- Last gear of a toy's drive: turns the wheel axle at a quarter of the speed of the small gear that drives it.
- That small gear: nylon, 9 teeth, module 0.3, 20 degrees, profile shift +0.5, on a parallel shaft 6.9 mm away. Its teeth span 7.3 to 10.6 mm along the axle, from the axle's middle.
- A larger wheel on the same shaft ends at 7.3 mm and overlaps this gear in side view.
- Axle: 2 mm steel, knurled where this gear sits, with a collar 3 mm across whose outer face is at 8.7 mm.
- Room: a bearing begins at 11.35 mm; the housing is 6 mm from the axle's centre above and below.
- Torque 3.2 mN m running, 15 stalled, both ways, 750 rpm, in grease.
- 200,000 a year.

A quarter of the speed from 9 teeth means 36. Standard centres would be 6.75 mm; a shift of 0.04 here, with the small gear's 0.5, opens them to 6.9. Long teeth bring the tip diameter to 11.5 mm, inside the 12 mm of room.

Acetal suits greased teeth, and moulding gives them without cutting. At stall the tooth force is 15 / 5.4 = 2.8 N, light for a 2 mm face.

The toothed face starts at 8.2 mm, 0.9 mm clear of the larger wheel. A 0.5 mm recess lets the gear seat on the axle's collar. The hub runs on to 2.6 mm, for more grip on the axle, and the 1.97 mm bore is a press fit over the axle's knurl, which keeps the gear from slipping at stall once the acetal has relaxed. Both faces are dished to leave a 1 mm web, close to the rim's thickness, so the gear shrinks evenly and stays round.

The part in build123d (millimetres):

```python
"""Output gear. The axle is the z axis; z = 0 is the toothed face 8.2 mm from the axle's middle, and +z points outward to the bearing."""

import math
from build123d import *

MODULE = 0.3
LARGE_TEETH = 36
BACKLASH = 0.06
ADDENDUM, DEDENDUM, TIP_LIMIT = 1.1, 1.35, 1.4  # long teeth: the contact ratio is 1.4, and 1.2 with all bearing play taken up
OUTPUT_SHIFT = 0.04
AXLE_D = 2
GRIP = 0.03
HUB_BOSS_D = 4.4
GEAR_W, DISH = 2, 0.5
OUTPUT_L = 2.6


def disc(place, d, z0, z1, mode=Mode.ADD):
    with BuildSketch(Plane((*place, z0))) as plan:
        Circle(d / 2)
    return extrude(plan.sketch, z1 - z0, mode=mode)


def turned(points, mode=Mode.ADD):
    """A profile of (radius, height) revolved about z."""
    with BuildSketch(Plane.XZ) as profile:
        with BuildLine():
            Polyline(*points, close=True)
        make_face()
    return revolve(profile.sketch, Axis.Z, mode=mode)


def teeth(count, shift, thinner, z0, z1, phase=0.0):
    """Involute teeth of 20 degrees. The large wheels give up the backlash."""
    pitch, pressure = MODULE * count / 2, math.radians(20)
    base, root, tip = pitch * math.cos(pressure), pitch + MODULE * (shift - DEDENDUM), pitch + MODULE * min(shift + ADDENDUM, TIP_LIMIT)
    involute = lambda a: math.tan(a) - a
    thick = MODULE * (math.pi / 2 + 2 * shift * math.tan(pressure)) - thinner
    half = lambda r: thick / 2 / pitch + involute(pressure) - involute(math.acos(min(base / r, 1)))
    start = max(base, root)
    at = lambda r, side, k=0: Vector(r, 0).rotate(Axis.Z, 360 * (k + phase) / count + side * math.degrees(half(r)))
    with BuildLine() as tooth:
        for side in (-1, 1):
            ThreePointArc(at(start, side), at(start + 0.55 * (tip - start), side), at(tip, side))
            if root < base:
                Line(at(root, side), at(base, side))
        Line(at(tip, -1), at(tip, 1))
        Line(at(root, 1), at(root, -1, 1))
    outline = Wire([edge.rotate(Axis.Z, 360 * k / count) for k in range(count) for edge in tooth.edges()])
    extrude(Pos(0, 0, z0) * Face(outline), z1 - z0, dir=(0, 0, 1))


def bore(d, end, lead_in, start=0):
    """A hole along z with a lead-in at each end."""
    r = d / 2
    turned([(0, start), (r + lead_in, start), (r, start + lead_in), (r, end - lead_in), (r + lead_in, end), (0, end)], Mode.SUBTRACT)


def dish(inner, z0, z1):
    """Thins a large gear's web from both faces."""
    outer = MODULE * LARGE_TEETH / 2 - 1.5
    for face, way in ((z0, 1), (z1, -1)):
        turned([(inner, face), (outer, face), (outer - 0.2, face + way * DISH), (inner + 0.2, face + way * DISH)], Mode.SUBTRACT)


with BuildPart() as gear:
    teeth(LARGE_TEETH, OUTPUT_SHIFT, BACKLASH, 0, GEAR_W, 0.5)
    dish(HUB_BOSS_D / 2, 0, GEAR_W)
    disc((0, 0), HUB_BOSS_D, GEAR_W, OUTPUT_L)
    disc((0, 0), HUB_BOSS_D + 0.6, 0, DISH, Mode.SUBTRACT)  # bears on the axle's collar
    bore(AXLE_D - GRIP, OUTPUT_L, 0.2, DISH)

result = gear.part
```
